Seal between a robot arm's cast frame and the plastic cover under its nose, IP54. Datum: quill axis; x backward; mm.

- Sealing line: the cover's rim, 2.5 wide. It follows a nose of radius 34, sides up to ±38, and a straight rear edge at x 93 with 10 mm corners.
- At x 35 the frame's underside steps down by 7. The step's edge has a 1 mm radius, its inner corner 2.
- Closed gap: 0.7 on the flats, 0.55 to 0.8 on the step's face.
- Screws: M3 at x 24, y ±34.3 and x 88.5, y ±22. From each, a solid foot 8 wide runs outward to the rim and seats on the frame.
- The cover comes off downward for belt service; the seal should stay on the frame.
- 1,200 a year.

The step is where this seal would leak, so it is one piece that runs over it, not two flat pieces with joints there. Self-adhesive foam, 1 mm thick, is cut flat on a steel-rule die and laid round both bends. The adhesive keeps it on the frame when the cover drops away.

On the flats it closes from 1 to 0.7 mm, a squeeze of 30 %. On the step's face it is squeezed between 20 and 45 %.

The band is 3.8 mm wide, set 0.2 mm inside the outline, and so covers all but the outer 0.2 mm of the rim. The feet interrupt the rim at the screws. There the band swings inward round each screw in an eye of 7.5 mm radius, with 0.2 mm of play to the foot.

A web across the step joins both sides. It keeps the long loop in shape while it is laid.

CAD program (CadQuery, mm):

```python
"""Lower gasket. One piece of self-adhesive foam, laid over the frame's step; z = 0 is its underside behind the step. Here x runs forward, and the quill's axis is at x = 220."""

import math
import cadquery as cq

LINK2 = 220
CLEAR = {3: 3.4, 4: 4.5, 5: 5.5, 6: 6.6, 8: 9}
GASKET = 1
GASKET_PLAY = 0.2


def both_sides(*places):
    return [(x, side * y) for x, y in places for side in (1, -1)]


FRAME_W = 76
FRAME_Z = 228
FRAME_CORNER = 8
NOSE_R, NOSE_Z, NOSE_STEP, SHOULDER_X = 34, 235, 185, LINK2 - 11
COVER_FOOT = 8
GASKET_W = 4
GASKET_EYE = 15
LOWER_REAR = 127
LOWER_CORNER = 10
LOWER_SCREWS = both_sides((196, 34.3))
LOWER_REAR_SCREWS = both_sides((131.5, 22))
STEP_R = 1
STEP_RISER = NOSE_Z - FRAME_Z - 2 * STEP_R - GASKET
HEIGHT = NOSE_Z - FRAME_Z + GASKET


def discs(places, d):
    return cq.Workplane("XY").pushPoints(places).circle(d / 2).extrude(HEIGHT)


def arm_plan(rear, corner, inset):
    """The outer arm from above: straight sides that sweep in to the round nose."""
    half, nose, bend = FRAME_W / 2 - inset, NOSE_R - inset, FRAME_CORNER
    sweep = math.acos(1 - (FRAME_W / 2 - NOSE_R) / (2 * bend))
    turn = (SHOULDER_X + (bend - inset) * math.sin(sweep), half - (bend - inset) * (1 - math.cos(sweep)))
    end = SHOULDER_X + 2 * bend * math.sin(sweep)
    return (
        cq.Workplane("XY")
        .moveTo(rear + inset, half)
        .lineTo(SHOULDER_X, half)
        .tangentArcPoint(turn, relative=False)
        .tangentArcPoint((end, nose), relative=False)
        .lineTo(LINK2, nose)
        .threePointArc((LINK2 + nose, 0), (LINK2, -nose))
        .lineTo(end, -nose)
        .tangentArcPoint((turn[0], -turn[1]), relative=False)
        .tangentArcPoint((SHOULDER_X, -half), relative=False)
        .lineTo(rear + inset, -half)
        .close()
        .extrude(HEIGHT)
        .edges("|Z")
        .edges("<X")
        .fillet(corner - inset)
    )


def cover_feet(more=0.0):
    """A foot outside each screw seats on the frame and sets the gasket's squeeze."""
    front = [(x, y + math.copysign(COVER_FOOT / 2, y)) for x, y in LOWER_SCREWS]
    rear = [(x - COVER_FOOT / 2, y) for x, y in LOWER_REAR_SCREWS]
    size = COVER_FOOT + 2 * more
    return cq.Workplane("XY").pushPoints(front + rear).rect(size, size).extrude(HEIGHT)


def lower_gasket_plan():
    """A band along a cover's rim, which passes inside each screw and leaves room for its foot."""
    screws = LOWER_SCREWS + LOWER_REAR_SCREWS
    opening = arm_plan(LOWER_REAR, LOWER_CORNER, GASKET_W).cut(discs(screws, GASKET_EYE))
    return (
        arm_plan(LOWER_REAR, LOWER_CORNER, GASKET_PLAY)
        .cut(opening)
        .cut(cover_feet(GASKET_PLAY))
        .cut(discs(screws, CLEAR[3]))
    )


# the foam from the side, as it follows the frame's step
low, high = GASKET + STEP_R, GASKET + STEP_R + STEP_RISER
behind, ahead = NOSE_STEP - STEP_R, NOSE_STEP + GASKET + STEP_R
foam = (
    cq.Workplane("XZ")
    .moveTo(LOWER_REAR, 0)
    .lineTo(behind, 0)
    .tangentArcPoint((NOSE_STEP + GASKET, low), relative=False)
    .lineTo(NOSE_STEP + GASKET, high)
    .tangentArcPoint((ahead, HEIGHT - GASKET), relative=False)
    .lineTo(LINK2 + FRAME_W, HEIGHT - GASKET)
    .lineTo(LINK2 + FRAME_W, HEIGHT)
    .lineTo(ahead, HEIGHT)
    .tangentArcPoint((NOSE_STEP, high), relative=False)
    .lineTo(NOSE_STEP, low)
    .tangentArcPoint((behind, GASKET), relative=False)
    .lineTo(LOWER_REAR, GASKET)
    .close()
    .extrude(FRAME_W / 2, both=True)
)

web = FRAME_W / 2 - GASKET_PLAY  # across the step's face; it keeps both sides apart
riser = cq.Workplane("XY", origin=(NOSE_STEP, 0, low)).box(
    GASKET, 2 * web, STEP_RISER, centered=(False, True, False)
)

result = foam.intersect(lower_gasket_plan()).union(riser)
```
